This is the fixed foot on which a small arm's turret swings 150 degrees each way, with a hard stop 3 degrees beyond. Heights count from the top of the plate below, which has a recess 104.4 mm square and 2 deep, with 6 mm corners, a 58 mm eye through its middle, and M5 screws from below on an 80 mm square; the turret's spindle has its shoulder at 39 and runs in two 32006 taper bearings (30 x 55 x 17) back to back, 44 over both, while a skirt of 75 mm inner radius turns round the foot and the turret's underside lies at 45. A belt of 2 mm pitch, 10 wide and centred at 33.5, comes from a 20-tooth pulley on the turret and needs at least 7:1; a 4 mm pin at radius 36 and 25 degrees reaches down to 40, a magnet switch at the same radius and 55 degrees needs a target at +150, tipping reaches 28 N m, and two are built a year.

One piece serves as bearing housing, belt wheel and stop. It is printed in PETG with the axis upright and 0.5 to spare on the seats' walls and shoulders, and both bearing seats are then milled to the drawn size in one set-up so that they share an axis. The lower one is reached from above, through the ledge's 49 mm bore, with a T-slot cutter that reaches 46 down from the lug's top.

The seats are 0.08 under 55. Their shoulders at heights 22 and 12 leave a ledge 10 thick between the cups, which takes the thrust both ways.

The lower part fills the plate's recess. Its corners reach 46 x 1.414 + 6 = 71 mm from the axis and clear the skirt by 4. Four M5 inserts are set from below.

Above it, from 26 to 39, stands a ring of 144 teeth, which gives 7.2:1. The belt lies between 28.5 and 38.5.

On top a lug rises to 44, 1 mm under the turret. It is centred at 205 degrees, opposite the pin's middle position. Its half angle is 180 - 153 - 3.2 for the pin's radius, or 23.8 degrees. The magnet sits in its top, where the switch arrives at +150.

CAD program (build123d, mm):

```python
"""Pedestal."""

import math
from build123d import *

Z = Vector(0, 0, 1)
UP = (Align.CENTER, Align.CENTER, Align.MIN)
CUT = Mode.SUBTRACT


def polar(r, angle):
    return r * math.cos(math.radians(angle)), r * math.sin(math.radians(angle))


def square(side):
    return [(i * side / 2, j * side / 2) for i in (-1, 1) for j in (-1, 1)]


def on_z(points, z):
    return [(x, y, z) for x, y in points]


def pitch_radius(teeth, form):
    return teeth * form["pitch"] / (2 * math.pi)


INSERT_L = {3: 5, 4: 6, 5: 8}  # heat-set inserts, in holes of d + 1
SLIP = 0.2  # play on the diameter where a print slips on
PRESS = 0.08  # by which the bearing seats are tight; each cup is also held against the ledge by its cone
LEAD_IN = 0.5
GT2 = dict(pitch=2, back=0.376, land=0.254, tooth=(1.2, 0.6, 0.7), groove=(1.3, 0.9, 0.75), width=10)
J1_RANGE = 150
OVERRUN = 3
PEDESTAL, PEDESTAL_R, PEDESTAL_SUNK, PEDESTAL_H, PEDESTAL_TOP = 104, 6, 2, 26, 39
PEDESTAL_SCREWS = square(80)
TAPER_D = 55
TAPER_T = 17
TAPER_LEDGE = 49
TAPER_SPAN = 44
FLANGE_T = 6
FLOOR_Z = 45
J1_TEETH = 144
J1_MOTOR_ANGLE = -72.5
J1_STOP_R = 36
J1_PIN_ANGLE = 25
J1_LUG_R = (30, 42)
J1_LUG_TOP = 44
J1_PIN, J1_MAGNET, J1_SENSOR = (polar(J1_STOP_R, J1_PIN_ANGLE + a) for a in (0, 180, 180 - J1_RANGE))
MAGNET_D = 6
MAGNET_H = 3
STRIKER_D = 4
J1_POSE = 52


def facing(point, way, x=None):
    """The place at a point whose z points that way."""
    return Plane(origin=point, x_dir=x, z_dir=way).location


def boss(points, way, d, length, mode=Mode.ADD):
    with Locations(*[facing(p, way) for p in points]):
        Cylinder(d / 2, length, align=UP, mode=mode)


def bore(points, way, d, depth):
    boss(points, way, d, depth, CUT)


def lead_in(point, way, d):
    with Locations(facing(point, way)):
        Cone(d / 2 + LEAD_IN, d / 2, LEAD_IN, align=UP, mode=CUT)


def insert_holes(points, way, m, depth=None):
    bore(points, way, m + 1, depth or INSERT_L[m] + 3)


def taper_seats(shoulder, way):
    """The seats of two cups back to back; way leads from the spindle's shoulder into the housing."""
    at = lambda depth: Vector(shoulder) + way * depth
    bore([at(-10)], way, TAPER_LEDGE, TAPER_SPAN + 20)
    bore([at(TAPER_T)], -way, TAPER_D - PRESS, TAPER_T + 1)
    bore([at(TAPER_SPAN - TAPER_T)], way, TAPER_D - PRESS, TAPER_T + 6)


def teeth(count, form, phase=0):
    """The outline of a timing pulley, with a groove at the angle phase."""
    r, (mouth, floor, depth) = pitch_radius(count, form) - form["land"], form["groove"]
    corners = [(r, -mouth), (r - depth, -floor), (r - depth, floor), (r, mouth)]
    with BuildSketch(mode=Mode.PRIVATE) as outline:
        Polygon(*[polar(radius, phase + 360 * k / count + math.degrees(w / 2 / r)) for k in range(count) for radius, w in corners], align=None)
    return outline.sketch


def lug(plane, radii, middle, half, height, mode=Mode.ADD):
    """A sector of a ring about the plane's origin: one half of a hard stop."""
    inner, outer = ([polar(r, middle + k * half) for k in (-1, 0, 1)] for r in radii)
    with BuildSketch(mode=Mode.PRIVATE) as sector:
        with BuildLine():
            ThreePointArc(*outer)
            Line(outer[2], inner[2])
            ThreePointArc(*inner[::-1])
            Line(inner[0], outer[0])
        make_face()
    extrude(plane * sector.sketch, amount=height, dir=plane.z_dir, mode=mode)


with BuildPart() as pedestal:
    with BuildSketch(Plane.XY.offset(-PEDESTAL_SUNK)):
        RectangleRounded(PEDESTAL, PEDESTAL, PEDESTAL_R)
    extrude(amount=PEDESTAL_SUNK + PEDESTAL_H)
    chamfer(pedestal.edges().group_by(Axis.Z)[0], LEAD_IN)
    extrude(Plane.XY.offset(PEDESTAL_H) * teeth(J1_TEETH, GT2, J1_POSE + J1_MOTOR_ANGLE), amount=PEDESTAL_TOP - PEDESTAL_H)
    taper_seats((0, 0, FLOOR_Z - FLANGE_T), -Z)
    lead_in((0, 0, PEDESTAL_TOP), -Z, TAPER_D)
    lead_in((0, 0, -PEDESTAL_SUNK), Z, TAPER_D)
    insert_holes(on_z(PEDESTAL_SCREWS, -PEDESTAL_SUNK), Z, 5)
    half = 180 - J1_RANGE - OVERRUN - math.degrees(math.asin(STRIKER_D / 2 / J1_STOP_R))
    lug(Plane.XY.offset(PEDESTAL_TOP), J1_LUG_R, J1_PIN_ANGLE + 180, half, J1_LUG_TOP - PEDESTAL_TOP)
    bore(on_z([J1_MAGNET], J1_LUG_TOP), -Z, MAGNET_D + SLIP, MAGNET_H)

result = pedestal.part
```
